On each side of a carrier's welded frame, an upright supports the long upper rail between its ends. It stands on the base plate and reaches the rail's underside, 165 mm higher; the rail is 25 mm wide and centred over it. The deck is screwed to that rail; allow for at most the whole payload, 1,000 N, through one upright. A sprung plate moves up and down behind it, with its near edge 31 mm from the upright's centre. The frame is welded all round and then powder coated. We need 240 a year.

A 25 x 25 x 2 square tube matches the rail's width, so two of its walls stand under the rail's side walls. On the base plate all four sides take a fillet. Under the rail only the front and rear do; the other two sides are flush with the rail's, and there the weld fills the groove at the rail's rounded corners. The tube leaves 18.5 mm to the moving plate.

Strength doesn't decide the section: 1,000 N on about 177 mm² is under 6 MPa. A thinner wall would do for the load but is harder to weld without burning through.

The post is sawn square to 165 mm from S235 tube, with no other machining on its ends. Base plate and rail close both ends, so the air inside would blow through the last of the weld as it heats. A 4 mm vent in one wall, at mid-length, lets it out.

CAD program (CadQuery, mm):

```python
"""Middle post. Drawn lying along x, with its middle at the origin; the vent is in the wall at +z."""

import cadquery as cq

SHEET = 1.5
SHELL_TOP = 225
WALL_TOP = SHELL_TOP - SHEET
BASE_Z = 28
BASE_T = 4
BASE_TOP = BASE_Z + BASE_T
TUBE, TUBE_WALL, TUBE_R = 25, 2, 3
RIVET_NUT_HEAD = 1.5
RAIL_TOP = WALL_TOP - RIVET_NUT_HEAD
VENT_D = 4
MIDDLE_POST_L = RAIL_TOP - TUBE - BASE_TOP

bore = (
    cq.Workplane("XY")
    .box(MIDDLE_POST_L, TUBE - 2 * TUBE_WALL, TUBE - 2 * TUBE_WALL)
    .edges("|X")
    .fillet(TUBE_R - TUBE_WALL)
)

result = (
    cq.Workplane("XY")
    .box(MIDDLE_POST_L, TUBE, TUBE)
    .edges("|X")
    .fillet(TUBE_R)
    .cut(bore)
    .faces(">Z")
    .workplane(origin=(0, 0, 0))
    .hole(VENT_D, 2 * TUBE_WALL)
)
```
